This lower left flank closes a thermal cycler's case beside its mains parts and goes on last, from the side. In (forward, up) from the case's rear and the bench, with widths from the middle, it meets the chassis's flange at 93 mm, where M4 nuts sit at (21, 16) and (289.5, 16); an upper rail, inner face at 102.5 mm, along an arc through (5, 162), (175, 141.5) and (349, 90), with 1.9 mm wide forks behind it at 180 and 225 mm forward; and a front louvre that ends at 87 mm, its face running from (299.5, 12) to (347, 88). The rear sheet reaches 93 mm, and 101.5 mm from 102.4 mm up; the case may be 210 mm wide, its underside is 8 mm above the bench, it is wiped with 70% ethanol, and 3,000 are needed a year.

The panel covers a large area but should need few screws. Injection moulding gives the curved outline, lugs and screw seats in one piece; the PC-ABS is flame retardant because mains parts lie behind it. Walls are 2.5 mm thick.

Four lugs, 1.5 mm thick, rise 4 mm past the upper edge. The panel goes in sideways and then up, which tucks them behind the rail. The middle two enter the forks with 0.2 mm on each side and locate it lengthwise. The top is then held, and two screws at the foot do the rest. Where they rise past the edge, the lugs' outer faces are set in by 0.2 mm, to 102.3 mm from the middle. Flush with the panel's inner face they would lie at 102.5 mm, as the rail's inner face does, and have no room to slide.

The foot steps in to 99 mm from the middle. Bosses of 13 mm bridge from there to the chassis at 93 mm, so tightening doesn't bend the wall. Cups of 9.5 mm sink the screw heads and leave 2.5 mm under them.

The front edge turns in to 87.3 mm, 0.3 mm from the louvre. The rear return is cut back to clear the metal sheet by 0.3 mm, and the seam to the rail is 0.3 mm too.

CAD program (build123d, mm):

```python
"""Left panel."""

import math
from functools import cache
from build123d import *

WALL, RIB, DRAFT, GAP = 2.5, 1.5, 0.7, 0.3
HALF = 105  # half the case's width
SKIN = HALF - WALL  # inner face of the flanks
CORNER_R = 5.5
RETURN_X = 87.3  # the flanks' returns end here
CROWN_Y, CROWN_Z, CROWN_R = 110, 210.5, 465  # the arc of the case's top
TOP_REAR_Y, FIN_Y, FIN_FOOT_Y = 14, 140, 165
SEAM = (5, 162), (175, 141.5), (349, 90)  # between rail and side panel
BACK = (0, 90), (2, 24), (5, 8)  # rear edge, down from the seam
CHIN, TOE = (308, 24), (304, 8)
SKIRT_X, SKIRT_Z = 99, 24
CASE_SCREWS = (21, 16), (289.5, 16)
LUG_YS = 22, 180, 225, 320  # tuck the side panel behind the rail
DESK_AT = (213.5, 158.5)
DESK_TILT = 17
DESK_R = 265
DESK = Location((0, *DESK_AT), (-DESK_TILT, 0, 0))
CHASSIS_X = 93
REAR_Y = 8
FRONT_Y = 296
JOGGLE_Z = 99
GRILLE_X = 101.5
CUT, KEEP = Mode.SUBTRACT, Mode.INTERSECT


def sin(angle):
    return math.sin(math.radians(angle))


def cos(angle):
    return math.cos(math.radians(angle))


def polar(r, angle, about=(0, 0)):
    return about[0] + r * cos(angle), about[1] + r * sin(angle)


def side(x=0):
    return Plane.YZ.offset(x)


def crown(y):
    return y, CROWN_Z - CROWN_R + math.sqrt(CROWN_R**2 - (y - CROWN_Y) ** 2)


def desk(y, z=0):
    return tuple((DESK * Pos(0, y, z)).position)[1:]


def patch(x0, x1, y0, y1, r=0):
    with BuildSketch() as sketch:
        with Locations(((x0 + x1) / 2, (y0 + y1) / 2)):
            Rectangle(abs(x1 - x0), abs(y1 - y0))
        if r:
            fillet(sketch.vertices(), r)
    return sketch.sketch


def pads(w, l, r=0, at=((0, 0),)):
    with BuildSketch() as sketch:
        with Locations(*at):
            add(patch(-w / 2, w / 2, -l / 2, l / 2, r))
    return sketch.sketch


def discs(d, at=((0, 0),)):
    with BuildSketch() as sketch:
        with Locations(*at):
            Circle(d / 2)
    return sketch.sketch


def outline(*points):
    with BuildSketch() as sketch:
        Polygon(*points, align=None)
    return sketch.sketch


def prism(sketch, plane, depth, angle=0, both=False):
    """The sketch extruded from the plane; with a draft angle it narrows as it goes."""
    solids = []
    for face in sketch.faces():
        with BuildPart() as part:
            extrude(face, abs(depth), dir=(0, 0, math.copysign(1, depth)), both=both)
            if angle:
                draft(part.faces().filter_by(Plane.XY, reverse=True), Plane.XY, angle * math.copysign(1, depth))
        solids.append(plane * part.part.solid())
    return Part(solids)


def across(sketch, half=200):
    return prism(sketch, side(), half, both=True)


def flank_outline():
    drop = math.degrees(math.asin(sin(DESK_TILT) - (DESK_AT[0] - FIN_FOOT_Y) / DESK_R))
    foot = polar(DESK_R, 90 - drop, desk(0, -DESK_R))
    with BuildSketch() as sketch:
        with BuildLine():
            Polyline(*BACK[1:], TOE, CHIN, SEAM[2], desk(140), desk(0))
            RadiusArc(desk(0), foot, -DESK_R)
            Line(foot, crown(FIN_Y))
            RadiusArc(crown(FIN_Y), crown(TOP_REAR_Y), -CROWN_R)
            Line(crown(TOP_REAR_Y), SEAM[0])
            ThreePointArc(SEAM[0], *BACK[:2])
        make_face()
    return sketch.sketch


def under_seam(grow):
    arc = Edge.make_three_point_arc(*SEAM)
    return discs(2 * (arc.radius + grow), [arc.arc_center]) & patch(-20, 380, 0, 200)


def seam_z(y):
    arc = Edge.make_three_point_arc(*SEAM)
    return arc.arc_center.Y + math.sqrt(arc.radius**2 - (y - arc.arc_center.X) ** 2)


@cache
def flank_body(inset):
    with BuildSketch() as sketch:
        add(flank_outline())
        if inset:
            offset(amount=-inset, kind=Kind.INTERSECTION)
    with BuildPart() as part:
        add(prism(sketch.sketch, side(HALF - inset), RETURN_X - HALF, -DRAFT if inset else DRAFT))
        fillet([e for e in part.edges().group_by(Axis.X)[-1] if e.center().Y > 300], CORNER_R - inset)
    return part.part


def case_cups():
    return prism(discs(9.5, CASE_SCREWS), side(SKIRT_X), CHASSIS_X + WALL - SKIRT_X, DRAFT)


def skirt_step(inset):
    """What lies outside and under the side panel's stepped foot."""
    x, z = SKIRT_X - inset, SKIRT_Z + inset
    return prism(outline((x, 0), (x, z - 1), (x + 12, z + 1), (x + 12, 0)), Plane.XZ, 400, both=True)


@cache
def side_panel():
    with BuildPart() as room:
        add(flank_body(WALL))
        add(prism(patch(REAR_Y, FRONT_Y + 3, 0, 15), side(SKIN), -20, -DRAFT))
        add(skirt_step(WALL), mode=CUT)
    with BuildPart() as part:
        add(flank_body(0))
        add(skirt_step(0), mode=CUT)
        add(room.part, mode=CUT)
        add(prism(under_seam(-GAP / 2), side(HALF), -20, 1), mode=KEEP)
        add(prism(patch(-5, 20, 0, 170), side(CHASSIS_X + GAP), -10), mode=CUT)
        add(prism(patch(-5, 20, JOGGLE_Z + 3, 170), side(GRILLE_X + GAP), -20, -DRAFT), mode=CUT)  # room for the rear sheet where it widens
        add(prism(patch(6.8, 8.6, 150, 161.3), side(SKIN), -10, DRAFT))  # backs that sheet's upper corner from inside
        lugs = [(y, seam_z(y) - 3) for y in LUG_YS]
        add(prism(pads(RIB, 14, at=lugs), side(SKIN), -5, DRAFT))
        add(prism(pads(RIB + 1, 15, at=lugs) - under_seam(-GAP / 2), side(SKIN), -0.2), mode=CUT)  # room to slide up behind the rail
        add(prism(discs(13, CASE_SCREWS), side(SKIRT_X - WALL), CHASSIS_X + WALL - SKIRT_X, DRAFT))
        add(case_cups(), mode=CUT)
        add(across(discs(4.5, CASE_SCREWS)), mode=CUT)
    return part.part


result = side_panel()
```
